- Inside a welding robot's forearm joint, cables pass through a hollow shaft that spins at up to 2,500 rpm. This part keeps them from touching it.
- Datum: a shoulder in the forearm casting, facing rearward.
- At the shoulder there is a seat of 50.15 mm diameter, 6 mm deep. The part turns with the forearm, ±190°.
- Its rear runs in a plastic bush of 50.3 mm bore, 226 to 236 mm behind the shoulder.
- Between them the shaft's bore is 53 mm, and a gear's nose narrows to 52.
- Through it go a 30 mm torch cable and a 9 mm loom. Before the torch cable is in, a 20 mm motor plug must pass.
- No load but the cables' rubbing; dry.
- 60 a year.

Seat and bush both ask for 50 mm outside, and the gear's nose leaves only 1 mm round that. So the one real choice is the wall. With 2 mm the bore is 46, and the two cables take 39 side by side. A thicker wall would only cost them room.

Drawn 6061-T6 tube of 50 × 2 comes at this size with a smooth bore, so it is just sawn to length, its ends are cleaned of burrs and its rear mouth is rounded. It is light, and stiff enough to stay clear of the shaft between its two supports.

At 239 mm it stands on the shoulder and reaches 3 mm past the bush, so the cables meet the tube's own end and not the bush's edge. As that end turns under the cables, a square inner edge could wear through their jackets to live wires, so the edge has a smooth radius of 1.5 mm. Of the 2 mm wall, 0.5 mm stays flat outside it. Retaining compound holds it in the front seat. The rear end stays free to turn and to grow with heat.

The model, in CadQuery:

```python
"""J4 guide tube. Keeps the cables off the fast input shaft."""

import cadquery as cq


def tube(outside, bore, start, end):
    return (
        cq.Workplane("XY", origin=(0, 0, start))
        .circle(outside / 2)
        .circle(bore / 2)
        .extrude(end - start)
    )


J4_TUBE = (50, 46)
J4_TUBE_LENGTH = 239
MOUTH_RADIUS = 1.5                         # on the inner edge of the rear end, where the cables bend in

guide = (
    tube(*J4_TUBE, 0, J4_TUBE_LENGTH)
    .faces(">Z")
    .edges(cq.selectors.RadiusNthSelector(0))
    .fillet(MOUTH_RADIUS)
)

result = guide
```
